- The bar links two hoses to the galleries of a removable wash head and stays on the machine's arm.
- Datum: the middle of the lower edge of the head's flat rear face, seen from the front.
- Twelve suction galleries, 4.5 mm bore, 9 mm pitch, are centred 19 mm up. Twelve dispense galleries are centred 4.5 mm left, 7 mm up. Each row has a seal round it, in the head, in a groove 2.9 to 5.5 mm from the row's centre line.
- Two M5 tie rods, 62 mm left and right, 13 mm up, pull head and bar together. Users undo them often.
- The head has a 4.5 mm hole, 13 mm deep, 62 mm right and 5 mm up, for a key against reversed fitting.
- The arm's seat is 26 mm up, 58 mm wide, 1 to 16 mm behind the face. It has two M4 threads, 10.5 mm deep, 10 mm left and right, 11 mm behind the face.
- Hose barbs: M10 x 1, sealing face 14 mm across, pointing rearwards.
- 0.8 bar, -0.6 bar; 30 ml/s, spread evenly. Salt buffer.
- 500 a year.

Head and bar are pulled together only at their ends, 124 mm apart, so the bar must bow as little as possible between them. Glass-filled PPS is about five times as stiff as acetal and withstands the buffer. The bar is milled, 144 x 16 x 26 mm.

Two slots in the front face, 5 mm high and 6 mm deep, join the galleries of each row. The dispense port has nine galleries on one side, so up to 22.5 ml/s runs through 30 mm2 at 0.75 m/s. That is only 0.3 kPa of velocity pressure.

Each port faces the land between two galleries, so its jet does not favour one. The ports are also 1 mm nearer mid-height than their slots, which leaves 1 mm of face round the 14 mm seals.

The tie rods screw into steel inserts whose flanges bear on the rear face, so frequent use does not wear plastic threads. A reamed hole holds the 3 mm key pin. Two M4 screws from below hang the bar on the arm.

The part in build123d (millimetres):

```python
"""Tubing bar. The origin lies in the middle of the head's underside, 50 mm in front of the brief's datum; x runs to the right, y to the rear, z up."""

from typing import NamedTuple
from build123d import *

UP = (0, 0, 1)
RIGHT = (1, 0, 0)
FRONT = (0, -1, 0)
BACK = (0, 1, 0)
CUT, BOTH = Mode.SUBTRACT, (-1, 1)
COARSE = {2: 0.4, 2.5: 0.45, 3: 0.5, 4: 0.7, 5: 0.8}


class Holes(NamedTuple):
    """Like holes: their mouths, the way in, and whether they are drilled, flat-bottomed, reamed or tapped."""
    places: list
    way: tuple
    d: float
    depth: float
    kind: str = "drill"
    fine: float = 0
    sink: float = 0

    @property
    def pitch(self):
        return self.fine or COARSE[self.d]

    @property
    def pilot(self):
        """Diameter and depth of the drill that goes first."""
        if self.kind == "tap":
            return self.d - self.pitch, self.depth + 2 * self.pitch
        return (round(self.d - 0.2, 1), self.depth + 0.6) if self.kind == "ream" else (self.d, self.depth)


def level(places, z):
    return [(p[0], p[1], z) for p in places]


def upright(places, y):
    return [(p[0], y, p[-1]) for p in places]


PITCH = 9
COLUMNS = [(i - 5.5) * PITCH for i in range(12)]
HEAD_D = 100
HEAD_H = 26
BAR_W = 144
BAR_D = 16
LEVELS, GALLERY_D = [(0, 19), (-PITCH / 2, 7)], 4.5  # suction and dispense galleries: sideways shift, height
TIES = [(s * 62, HEAD_H / 2) for s in BOTH]
PORTS = [(x * PITCH, z + s) for x, (_, z), s in zip((-3, 2.5), LEVELS, BOTH)]  # each faces the land between two galleries
KEY, KEY_L, KEY_OUT, KEY_PRESS = (62, 5), 20, 12, 0.01  # a pin in the tubing bar stops a reversed head before the tie rods reach their inserts
BAR_SCREWS = [(s * 10, HEAD_D / 2 + 11) for s in BOTH]


def seats(places, way, frame=Pos()):
    """Locations whose -z points the way that a drill or a screw goes in."""
    return [frame * Plane(p, x_dir=BACK if way[0] else RIGHT, z_dir=-Vector(way)).location for p in places]


def drill(*groups):
    for g in groups:
        with Locations(*seats(g.places, g.way)):
            for d, depth in {(g.d, g.depth), g.pilot}:
                Cylinder(d / 2, depth, align=(Align.CENTER, Align.CENTER, Align.MAX), mode=CUT)
            if g.sink:
                Cone(g.d / 2, g.sink / 2, (g.sink - g.d) / 2, align=(Align.CENTER, Align.CENTER, Align.MAX), mode=CUT)


def block(x, y, z, r=0, mode=Mode.ADD):
    """A box between two x, two y and two z, with its upright corners rounded to r."""
    with BuildSketch(Plane.XY.offset(z[0])) as plan, Locations((sum(x) / 2, sum(y) / 2)):
        RectangleRounded(x[1] - x[0], y[1] - y[0], r) if r else Rectangle(x[1] - x[0], y[1] - y[0])
    extrude(plan.sketch, z[1] - z[0], mode=mode)


def span(size, middle=0):
    return middle - size / 2, middle + size / 2


def across(y):
    """The plane at that y, with x to the right and z up; it faces the front."""
    return Plane.XZ.offset(-y)


ROW_L = COLUMNS[-1] - COLUMNS[0]
BAR_FRONT, BAR_REAR, HEADER_DEPTH = HEAD_D / 2, HEAD_D / 2 + BAR_D, 6
INSERT_D, INSERT_L = 6.4, 9.5  # the tie rods draw the inserts' flanges onto the bar's rear face
BAR_HOLES = [Holes(upright(PORTS, BAR_REAR), FRONT, 10, 9.5, "tap", 1), Holes(upright(TIES, BAR_FRONT), BACK, 5.5, 7),
             Holes(upright([KEY], BAR_FRONT), BACK, 3 - KEY_PRESS, KEY_L - KEY_OUT, "ream"),
             Holes(upright(TIES, BAR_REAR), FRONT, INSERT_D, INSERT_L + 0.5, "flat"), Holes(level(BAR_SCREWS, 0), UP, 4.5, HEAD_H), Holes(level(BAR_SCREWS, 0), UP, 7.5, 4.5, "flat")]

with BuildPart() as bar:
    block(span(BAR_W), (BAR_FRONT, BAR_REAR), (0, HEAD_H))
    with BuildSketch(across(BAR_FRONT)), Locations(*LEVELS):  # headers that join the galleries
        SlotCenterToCenter(ROW_L, GALLERY_D + 0.5)
    extrude(amount=-HEADER_DEPTH, mode=CUT)
    drill(*BAR_HOLES)

result = bar.part
```
